This is the part of a micro servo that the user sees turning: it takes the control horn on top and the last pinion's drive below. With its underside as 0, a 9-tooth hardened pinion (module 0.3, 20 degrees, shifted out by 0.5 module, 6.0 mm centres, ratio 31:9) has its teeth from -0.35 to 2.65 mm; a ball bearing, 5 mm bore, with an inner ring 5.9 mm across, lies from 3.95 to 5.95 mm; and the case ends at 6.75 mm with a 5.2 mm hole. A 1.52 mm spindle enters 2.0 mm from below, and a 1.2 x 4 mm stop pin stands out sideways at 2.95 mm, to 4.8 mm from the axis. At mid travel this pin points away from the pinion, and the case stops it 90 degrees to either side, so it never reaches the pinion's teeth. Horns have a 20-tooth, 4.8 mm spline, need 2.5 mm of it, and are held by an M2 screw; stall is 0.265 N m, and volume 60,000 a year.

Wheel, journal and spline all carry the full 265 N mm, so I keep them in one piece and have no joint to slip. It is turned from tempered 42CrMo4 bar, broached, drilled and hobbed, then nickel-plated, since the spline stays exposed.

The wheel has 31 teeth and is 2.25 mm wide: 265 / 4.65 = 57 N, or 25 N/mm. The 5.6 mm hub above it touches only the bearing's inner ring, with 0.1 mm of play. The journal is 4.985 mm, so it slides into the bearing when the case is closed.

Between journal and spline, a neck of 4.2 mm lies below the spline's 4.3 mm root and lets the broach run out. Even there, with the M2 hole inside, stall gives only 265 × 2.1 / 29 = 19 MPa in shear. The spline stands 3.1 mm clear of the case, 2.8 mm of it below the top chamfer.

The spindle's 1.5 mm hole ends 0.35 mm below the stop pin's. Its last 0.3 mm is narrower and leaves room for chips.

CAD program (FreeCAD, mm):

```python
"""Output gear; its underside, the brief's 0, is at z = 3.85."""

import math
import FreeCAD as App
import Part
from FreeCAD import Vector

STAGE_4 = (9, 31)
MODULE = 0.3
PRESSURE_ANGLE, SHIFT, BACKLASH = 20, 0.5, 0.015  # pinions are shifted out, wheels in
TOPPING = 0.09  # off a pinion's tip diameter, to leave a land
SLIP_FIT = 0.015
LEAD_IN = 0.3
BREAK = 0.1
GEAR_B_PLAY = 0.15
OUTPUT_PLAY = 0.1
SPINDLE_HOLE_D = 1.5
SPINDLE_GRIP = 2.0
SPINDLE_PILOT_D = 1.4
CHIP_ROOM = 0.3
GEAR_B_TOP = 3.7
OUT_WHEEL_Z, OUT_WHEEL_W, HUB_D = GEAR_B_TOP + GEAR_B_PLAY, 2.25, 5.6
BEARING_BORE = 5.0
BEARING_W = 2.0
BEARING_Z = 7.8
JOURNAL_D = BEARING_BORE - SLIP_FIT
HUB_Z = BEARING_Z - OUTPUT_PLAY
SPLINE_TEETH, SPLINE_D, SPLINE_ROOT_D, SPLINE_TOP, SPLINE_CHAMFER = 20, 4.8, 4.3, 13.7, 0.3  # 20-tooth micro servo spline
SPLINE_ANGLE, SPLINE_LAND = 90, 0.12  # its V gaps and their floor: tooth and gap are equal at half depth
SPLINE_OVERRUN = 0.05
NECK_D, NECK_W = 4.2, 0.5
HORN_THREAD, HORN_PITCH, HORN_SINK_D = 2.0, 0.4, 2.5  # M2
HORN_DEPTH, HORN_DRILL_DEPTH = 4.0, 5.0
STOP_D = 1.2
STOP_L = 4.0
STOP_REACH = 4.8
STOP_Z = 6.8


def tip_d(teeth, shift):
    return MODULE * (teeth + 2 + 2 * shift) - (TOPPING if shift > 0 else 0)


def polar(r, degrees):
    angle = math.radians(degrees)
    return Vector(r * math.cos(angle), r * math.sin(angle), 0)


def gear_outline(teeth, shift):
    """Involute spur teeth with round roots, the first of them on +x."""
    alpha = math.radians(PRESSURE_ANGLE)
    tip, base, root = tip_d(teeth, shift) / 2, MODULE * teeth / 2 * math.cos(alpha), MODULE * (teeth / 2 - 1.25 + shift)
    thickness = MODULE * (math.pi / 2 + 2 * shift * math.tan(alpha)) - BACKLASH

    def flank(r, middle, side):
        roll = math.acos(min(base / r, 1))
        half = thickness / (MODULE * teeth) + math.tan(alpha) - alpha - math.tan(roll) + roll
        return polar(r, middle + side * math.degrees(half))

    def spline(points):
        curve = Part.BSplineCurve()
        curve.interpolate(points)
        return curve.toShape()

    pitch = 360 / teeth
    radii = [base + (tip - base) * k / 4 for k in range(5)]
    edges = []
    for middle in (k * pitch for k in range(teeth)):
        edges += [
            spline([flank(r, middle, -1) for r in radii]),
            Part.Arc(flank(tip, middle, -1), polar(tip, middle), flank(tip, middle, 1)).toShape(),
            spline([flank(r, middle, 1) for r in reversed(radii)]),
            Part.Arc(flank(base, middle, 1), polar(root, middle + pitch / 2), flank(base, middle + pitch, -1)).toShape(),
        ]
    return Part.Face(Part.Wire(edges))


def spline_gap():
    """The corners of the spline's gap on +x, clockwise; its flanks run on past the teeth's tips."""
    depth = (SPLINE_D - SPLINE_ROOT_D) / 2 + SPLINE_OVERRUN
    mouth = SPLINE_LAND / 2 + depth * math.tan(math.radians(SPLINE_ANGLE / 2))
    return [(SPLINE_ROOT_D / 2 + depth, -mouth), (SPLINE_ROOT_D / 2, -SPLINE_LAND / 2),
            (SPLINE_ROOT_D / 2, SPLINE_LAND / 2), (SPLINE_ROOT_D / 2 + depth, mouth)]


def turned(*corners):
    """A solid of revolution about z from the (radius, z) corners of its half section."""
    points = [Vector(r, 0, z) for r, z in corners]
    face = Part.Face(Part.makePolygon(points + points[:1]))
    return face.revolve(Vector(0, 0, 0), Vector(0, 0, 1), 360)


outline = gear_outline(STAGE_4[1], -SHIFT)
neck_z = BEARING_Z + BEARING_W

# Under the spline's blank: neck, journal that slides into the MR85 bearing, and hub
gear = turned((0, OUT_WHEEL_Z), (HUB_D / 2, OUT_WHEEL_Z), (HUB_D / 2, HUB_Z),
              (JOURNAL_D / 2, HUB_Z), (JOURNAL_D / 2, neck_z - LEAD_IN), (SPLINE_D / 2, neck_z),
              (NECK_D / 2, neck_z), (NECK_D / 2, neck_z + NECK_W), (SPLINE_D / 2, neck_z + NECK_W),
              (SPLINE_D / 2, SPLINE_TOP - SPLINE_CHAMFER), (SPLINE_D / 2 - SPLINE_CHAMFER, SPLINE_TOP), (0, SPLINE_TOP))

# The gaps start halfway up the neck, which is thinner than the spline's root
corners = [Vector(x, y, neck_z + NECK_W / 2) for x, y in reversed(spline_gap())]
gap = Part.Face(Part.makePolygon(corners + corners[:1])).extrude(Vector(0, 0, SPLINE_TOP - neck_z))
gear = gear.cut([gap.rotated(Vector(0, 0, 0), Vector(0, 0, 1), k * 360 / SPLINE_TEETH) for k in range(SPLINE_TEETH)])

# The wheel of the last stage
wheel = outline.translated(Vector(0, 0, OUT_WHEEL_Z)).extrude(Vector(0, 0, OUT_WHEEL_W))
gear = gear.fuse(wheel).removeSplitter()

# M2 for the horn's screw, with a 90 degree countersink
horn_hole = turned((0, SPLINE_TOP - HORN_DRILL_DEPTH),
                   ((HORN_THREAD - HORN_PITCH) / 2, SPLINE_TOP - HORN_DRILL_DEPTH),
                   ((HORN_THREAD - HORN_PITCH) / 2, SPLINE_TOP - HORN_DEPTH),
                   (HORN_THREAD / 2, SPLINE_TOP - HORN_DEPTH),
                   (HORN_THREAD / 2, SPLINE_TOP - (HORN_SINK_D - HORN_THREAD) / 2),
                   (HORN_SINK_D / 2, SPLINE_TOP), (0, SPLINE_TOP))
gear = gear.cut(horn_hole)

# The spindle is pressed in down to its hole's floor, and so is the stop pin
spindle_hole = turned((0, OUT_WHEEL_Z), (SPINDLE_HOLE_D / 2 + BREAK, OUT_WHEEL_Z),
                      (SPINDLE_HOLE_D / 2, OUT_WHEEL_Z + BREAK),
                      (SPINDLE_HOLE_D / 2, OUT_WHEEL_Z + SPINDLE_GRIP - CHIP_ROOM),
                      (SPINDLE_PILOT_D / 2, OUT_WHEEL_Z + SPINDLE_GRIP - CHIP_ROOM),
                      (SPINDLE_PILOT_D / 2, OUT_WHEEL_Z + SPINDLE_GRIP), (0, OUT_WHEEL_Z + SPINDLE_GRIP))
gear = gear.cut(spindle_hole)
stop_hole = Part.makeCylinder(STOP_D / 2, STOP_L, Vector(STOP_REACH - STOP_L, 0, STOP_Z), Vector(1, 0, 0))
gear = gear.cut(stop_hole)

result = gear
Part.show(result)
```
